On a drone's arm, a finned metal case with a motor controller, 0.27 kg in all, has to sit on a round 40 mm tube. The datum is the tube's axis, under the middle of a 20 mm hole in its top wall, which is 1.5 mm thick. The case's flat underside lies 26 mm up, is 54 mm wide, and runs from 46 mm inboard to 56 mm outboard. It has M3 threads 18 mm along and 24 mm across from the datum, and their screws rise from a cap that grips the tube from below, up to 0.5 mm under the axis. Two 5.5 mm leads and two thinner ones pass through the hole and must not chafe. Landings reach 6 g. We need 360 a year.

One side is a cylinder, the other a flat, with a lead passage between them. Printing in nylon powder gives that shape without a mould, and PA12 is soft enough to grip the tube unmarked.

The top is a full 102 × 54 mm seat under the case. Below it, only the middle 50 mm reaches down to half the tube's height. It stops 0.5 mm above the axis, so 1 mm stays open to the cap and the screws clamp the tube.

A collar of 19.6 mm enters the tube's hole and reaches 0.7 to 3.5 mm past the curved inner wall. The leads then bend over a 1 mm round in nylon, not over a cut metal edge. It also stops the tray from sliding or turning.

The underside of the case needs support only at its rim and screws. The rest is hollowed 7 mm deep, down to a 2 mm skin over the tube, with 8 mm bosses left round the 3.4 mm screw holes.

The part in CadQuery (millimetres):

```python
"""ESC tray: x runs outboard along the tube's axis and z up; the brief's datum, under the middle of the tube's hole, is at x = -126."""

import cadquery as cq

CLEAR = {3: 3.4, 4: 4.5, 5: 5.5, 6: 6.6, 8: 9}
LEAD_IN = 0.5
BOTH = (1, -1)


def corners(x, y):
    return [(a * x, b * y) for a in BOTH for b in BOTH]


TUBE_D = 40
ESC_FROM = -172
ESC_TO = -70
ESC_W = 54
ESC_FOOT = 26
ESC_CORNER = 4
ESC_CLAMP_X = -126
ESC_CLAMP_L = 50
ESC_WAY_D = 20
ESC_BOSS_R = 4
LINER_WALL, LINER_FOOT = 1.6, 15  # a rounded collar of the tray lines the hole in the tube
ESC_SCREWS = [(ESC_CLAMP_X + x, y) for x, y in corners(18, 24)]

ESC_X, ESC_L = (ESC_FROM + ESC_TO) / 2, ESC_TO - ESC_FROM


def rounded_block(x, length, width, radius, z_from, z_to):
    """A block centred on (x, 0) with rounded upright edges."""
    return (
        cq.Workplane("XY", origin=(x, 0, z_from))
        .rect(length, width)
        .extrude(z_to - z_from)
        .edges("|Z")
        .fillet(radius)
    )


def tube(d):
    """A rod along the tube's axis, as long as the tray."""
    return cq.Workplane("YZ", origin=(ESC_FROM, 0, 0)).circle(d / 2).extrude(ESC_L)


tray = rounded_block(ESC_X, ESC_L, ESC_W, ESC_CORNER, ESC_FOOT - 10, ESC_FOOT).faces("<Z").edges().chamfer(3)
tray = tray.union(rounded_block(ESC_CLAMP_X, ESC_CLAMP_L, ESC_W, ESC_CORNER, LEAD_IN, ESC_FOOT))

# cored out under the controller
bosses = cq.Workplane("XY").pushPoints(ESC_SCREWS).circle(ESC_BOSS_R).extrude(ESC_FOOT + 1)
core = (
    rounded_block(ESC_X, ESC_L - 4, ESC_W - 4, ESC_CORNER - 2, ESC_FOOT - 7, ESC_FOOT)
    .cut(bosses)
    .cut(tube(TUBE_D + 4))
)
tray = tray.cut(core).cut(tube(TUBE_D))

# side pockets between the screws
pocket_from, pocket_to = TUBE_D / 2 + 2.5, ESC_W
pockets = (
    cq.Workplane("XY", origin=(ESC_CLAMP_X, 0, 4))
    .pushPoints([(0, side * (pocket_from + pocket_to) / 2) for side in BOTH])
    .rect(24, pocket_to - pocket_from)
    .extrude(ESC_FOOT - 9 - 4)
)
tray = tray.cut(pockets)

liner_r = ESC_WAY_D / 2 - 0.2
way_r = liner_r - LINER_WALL
liner = (
    cq.Workplane("XY", origin=(ESC_CLAMP_X, 0, LINER_FOOT))
    .circle(liner_r)
    .extrude(TUBE_D / 2 + 3 - LINER_FOOT)
)
way = cq.Workplane("XY", origin=(ESC_CLAMP_X, 0, 0)).circle(way_r).extrude(ESC_FOOT)
tray = tray.union(liner).cut(way)

reach = way_r + LINER_WALL / 2
tray = tray.edges(
    cq.selectors.BoxSelector(
        (ESC_CLAMP_X - reach, -reach, LINER_FOOT - 0.1),
        (ESC_CLAMP_X + reach, reach, LINER_FOOT + 0.1),
        boundingbox=True,
    )
).fillet(1)

tray = tray.cut(cq.Workplane("XY").pushPoints(ESC_SCREWS).circle(CLEAR[3] / 2).extrude(ESC_FOOT))

result = tray
```
